Six of these squeeze the soft tube of a laboratory dosing pump against a curved track.
- Each turns freely on a fixed, hardened and ground steel pin of 3 mm.
- The pins stand on a 29 mm circle, and the running face has to reach 19.5 mm from the rotor's axis.
- It sits between two plastic discs that are 13.5 mm apart at their closest and must not rub on them over a wide face.
- The tube is 4.8 mm outside and runs across the middle of the roller's length.
- Load: up to 40 N across the pin, for about a third of each turn.
- The rotor turns at up to 400 rpm, either way.
- Runout changes the squeeze on the tube, so it must be small.
- Grease is allowed, but nobody will renew it.
- 30,000 a year.

A radius of 19.5 mm over pins at 14.5 mm sets the roller at 10 mm diameter. It then spins at 400 × 19.5 / 5 = 1,560 rpm, or 0.25 m/s in the bore. Without the grease pocket's 2 mm, 11.2 mm of bore carries 40 N: 40 / (3.1 × 11.2) = 1.2 MPa. Greased acetal bears that on a ground pin, so no separate bearing is needed.

I turn it from rod and cut bore, pocket and running face in one chucking, which keeps them concentric. The bore is 3.1 mm, for 0.1 mm of running play. A pocket 3.9 mm across in its middle stores the grease.

The length is 13.2 mm, which leaves 0.3 mm between the discs. Small faces, 5 mm across and 0.3 mm high, touch the discs close to the pin, where rubbing has little lever. The running face's edges have 0.3 mm chamfers.

CAD program (FreeCAD, mm):

```python
"""Roller."""

import FreeCAD as App
import Part
from FreeCAD import Vector

ROLLER_D = 10
ROLLER_L = 13.2
ROLLER_BORE = 3.1
THRUST_D, THRUST_H, GREASE_D, GREASE_W = 5, 0.3, 3.9, 2

roller = Part.makeCylinder(ROLLER_D / 2, ROLLER_L - 2 * THRUST_H, Vector(0, 0, THRUST_H))
roller = roller.makeChamfer(0.3, [e for e in roller.Edges if isinstance(e.Curve, Part.Circle)])
roller = roller.fuse(Part.makeCylinder(THRUST_D / 2, ROLLER_L)).removeSplitter()
bore = Part.makeCylinder(ROLLER_BORE / 2, ROLLER_L + 2, Vector(0, 0, -1))
# grease pocket
pocket = Part.makeCylinder(GREASE_D / 2, GREASE_W, Vector(0, 0, (ROLLER_L - GREASE_W) / 2))
roller = roller.cut(bore).cut(pocket).removeSplitter()

result = roller
Part.show(result)
```
